Please design the housing that joins a ball screw's flanged nut to a CNC carriage. We need 20,000 a year.

Datum: the nut's axis where it meets the flange seat; y runs back along the body, z away from the carriage plate.

- Nut: body 28 g6, y = 0 to 40. Its 10 mm flange has six 5.5 mm holes on a 38 mm circle, at 0 and ±45° from level on each side. 
- Plate: surface at z = −20, with 5.5 mm holes at x = ±20, y = 8 and 32. No dowels.
- Seat square to the body within 0.02 mm.
- Room: x = ±30, y = 0 to 45, z up to 25. Frame braces at 45° pass 27 mm from the axis, upper left and right.

Thrust is 1.5 kN along y, either way. Coolant mist is present. The limit is 150 g. The shop can't blast, but the outside must be matt silver.

Ten M5 threads around a 28 mm bore set the shape; 1.5 kN hardly loads it. Steel would weigh about 390 g, so it is 6061-T6, at 135 g. One constant section suits a hollow extrusion, and the volume pays for the die. Sawn lengths are milled, tumbled matt and anodised, with bore and threads plugged.

The block is 52 wide, 40 high and 40 long. That width leaves 1 mm of flat between each mounting countersink and the 2 mm edge radius. The 12 mm bevels lie 24 mm from the axis: they clear the braces and leave 2.5 mm outside the upper flange threads.

Flange threads are 12 deep; an M5 × 20 screw enters 10. Mounting threads are 10 deep, so their drill points stop 3.7 mm short of the level flange threads. Crossing threads pass 1.6 mm apart, so drill position matters. Bore, seat and flange holes are cut in one clamping to keep them square.

The model, in build123d:

```python
"""Housing. Here z = 0 is the mounting face, 20 mm below the nut's axis (z = -20 in the brief); x and y are as in the brief."""

from math import cos, radians, sin, tan
from build123d import *

WIDTH = 52
HEIGHT = 40
LENGTH = 40
BEVEL = 12
EDGE_RADIUS = 2  # the six long edges
EDGE_BREAK = 0.2  # outline of both ends, rounded by deburring
AXIS_HEIGHT = HEIGHT / 2
BORE = 28  # H7
BORE_CHAMFER = 0.5  # both mouths
BOLT_CIRCLE = 38
BOLT_STEP = 45  # degrees above and below the level holes
THREAD = 5
PITCH = 0.8
TAP_DRILL = THREAD - PITCH
COUNTERSINK = 6
DRILL_POINT = 140  # degrees
POINT_LENGTH = TAP_DRILL / 2 / tan(radians(DRILL_POINT / 2))
DRILL_PAST = 3  # full diameter beyond the thread
FLANGE_THREAD_DEPTH = 12
MOUNT_THREAD_DEPTH = 10
MOUNT_ACROSS = 40
MOUNT_ALONG = 24
FLANGE_HOLES = [(BOLT_CIRCLE / 2 * cos(radians(side + step)), BOLT_CIRCLE / 2 * sin(radians(side + step)))
                for side in (0, 180) for step in (-BOLT_STEP, 0, BOLT_STEP)]
MOUNT_HOLES = [(i * MOUNT_ACROSS / 2, j * MOUNT_ALONG / 2) for i, j in ((1, 1), (1, -1), (-1, -1), (-1, 1))]
FLANGE_FACE = Plane.XZ.shift_origin((0, 0, AXIS_HEIGHT))
MOUNT_FACE = Plane((0, LENGTH / 2, 0), x_dir=(1, 0, 0), z_dir=(0, 0, -1))


def tapped_hole(depth):
    """A blind, countersunk hole: its mouth at the origin, its drill point toward -z."""
    drilled = depth + DRILL_PAST
    with BuildPart() as hole:
        with BuildSketch(Plane.XZ):
            Polygon((0, 0), (0, -drilled - POINT_LENGTH), (TAP_DRILL / 2, -drilled), (TAP_DRILL / 2, -depth),
                    (THREAD / 2, -depth), (THREAD / 2, (THREAD - COUNTERSINK) / 2), (COUNTERSINK / 2, 0), align=None)
        revolve(axis=Axis.Z)
    return hole.part


flange_hole = tapped_hole(FLANGE_THREAD_DEPTH)
mount_hole = tapped_hole(MOUNT_THREAD_DEPTH)
with BuildPart() as housing:
    # Extruded section
    with BuildSketch(Plane.XZ) as section:
        Rectangle(WIDTH, HEIGHT, align=(Align.CENTER, Align.MIN))
        chamfer(section.vertices().group_by(Axis.Y)[-1], BEVEL)
        fillet(section.vertices(), EDGE_RADIUS)
    extrude(amount=-LENGTH)
    fillet(housing.faces().filter_by(Axis.Y).edges(), EDGE_BREAK)

    # Bore for the nut's body
    with Locations(FLANGE_FACE):
        Hole(BORE / 2)
    chamfer(housing.edges(Select.LAST).filter_by(GeomType.CIRCLE), BORE_CHAMFER)

    # Holes for the nut's flange screws
    with Locations(FLANGE_FACE), Locations(*FLANGE_HOLES):
        add(flange_hole, mode=Mode.SUBTRACT)

    # Holes for the carriage screws
    with Locations(MOUNT_FACE), Locations(*MOUNT_HOLES):
        add(mount_hole, mode=Mode.SUBTRACT)

result = housing.part
```
